- Cuts 5 mm round holes in up to 3 mm of paper, card, leather or tarpaulin, in hand pliers.
- Datum: the flat zinc face that pushes it, with the tool shut. A guide bore of 5.00 mm runs from 11.4 to 25.9 mm; then comes an open throat, and at 30.4 mm a cutting bush with a 5.04 mm bore.
- Opening moves guide, throat and bush 8 mm further away. The punch must then clear the throat.
- The pushing face may tilt by up to a degree and must not jam the punch.
- A coil spring round it, 9 mm outside and 6.8 mm inside, pushes it back onto that face: 57 N shut, 10 N open. Its other end rests at the guide's mouth, and it is solid at 8 mm.
- It must pull out of a full stack by that spring alone.
- Cutting force: 1,300 N. Life: 25,000 holes.
- 100,000 a year.

The length follows from both ends of the stroke: at 32.4 mm the tip enters the bush by 2 mm when shut and hides 1.5 mm inside the guide when open.

The edge has to last, so the steel is 100Cr6: cold headed, notched, hardened and ground. The rod is 4.98 mm, with 0.02 mm of play in the guide and 0.06 mm in the bush, so the guide leads it in. A round notch 1.2 mm deep leaves two points that cut first and lower the peak force. Its floor still enters the bush by 0.8 mm.

Behind a land that ends 1.6 mm from the points, the rod is 0.16 mm thinner for 3.6 mm, so the work grips mainly the land. Whether the spring always strips it needs a test.

The head is 8.8 mm across, to seat the spring, and 1.2 mm thick. It bears only on a central 4 mm pad, so a tilted face can't cock it. The pressure there is 1,300/12.6 = 103 MPa.

The model, in CadQuery:

```python
"""Punch. The head's pad is z = 0; the notch leaves two cutting points."""

import math
import cadquery as cq

FACE_Y = 6
PUNCH_D, PUNCH_TIP_Y = 5, 26.4
PUNCH_L = PUNCH_TIP_Y + FACE_Y
GUIDE_PLAY = 0.02
ROD_D = PUNCH_D - GUIDE_PLAY
HEAD_D, HEAD_H, HEAD_PAD, HEAD_CROWN, HEAD_R = 8.8, 1.2, 4, 0.2, 0.5  # it bears on a small pad, so the jaw can't cock it
NOTCH_R, TIP_IN, TIP_L, NOTCH_LAND = 3, 0.03, 0.3, 0.05  # the points' outer bevel centres them in the bush
LAND_L, RELIEF_L, RELIEF, RELIEF_RAMP = 1.6, 5.6, 0.08, 0.4  # from the points; behind its land the punch runs clear of the work
NOTCH_Z = PUNCH_L + math.sqrt(NOTCH_R**2 - (ROD_D / 2 - TIP_IN - NOTCH_LAND) ** 2)


def punch_head():
    """Half section of the head, from the pad's middle to the rim."""
    return [(0, 0), (HEAD_PAD / 2, 0), (HEAD_D / 2, HEAD_CROWN), (HEAD_D / 2, HEAD_H)]


def punch_rod():
    """Half section of the ground rod, from the head to the points: guide, relief, land and bevel."""
    r, back, land = ROD_D / 2, PUNCH_L - RELIEF_L, PUNCH_L - LAND_L
    return [(r, HEAD_H), (r, back - RELIEF_RAMP), (r - RELIEF, back), (r - RELIEF, land - RELIEF_RAMP), (r, land),
            (r, PUNCH_L - TIP_L), (r - TIP_IN, PUNCH_L)]


def is_head_corner(edge):
    """The circle where the rod meets the head."""
    return (edge.geomType() == "CIRCLE" and abs(edge.radius() - ROD_D / 2) < 1e-4
            and abs(edge.Center().z - HEAD_H) < 1e-4)


notch = cq.Workplane("XZ").center(0, NOTCH_Z).circle(NOTCH_R).extrude(PUNCH_D, both=True)

result = (
    cq.Workplane("XZ")
    .polyline([*punch_head(), *punch_rod(), (0, PUNCH_L)])
    .close()
    .revolve(360, (0, 0, 0), (0, 1, 0))
    .edges()
    .filter(is_head_corner)
    .fillet(HEAD_R)
    .cut(notch)
)
```
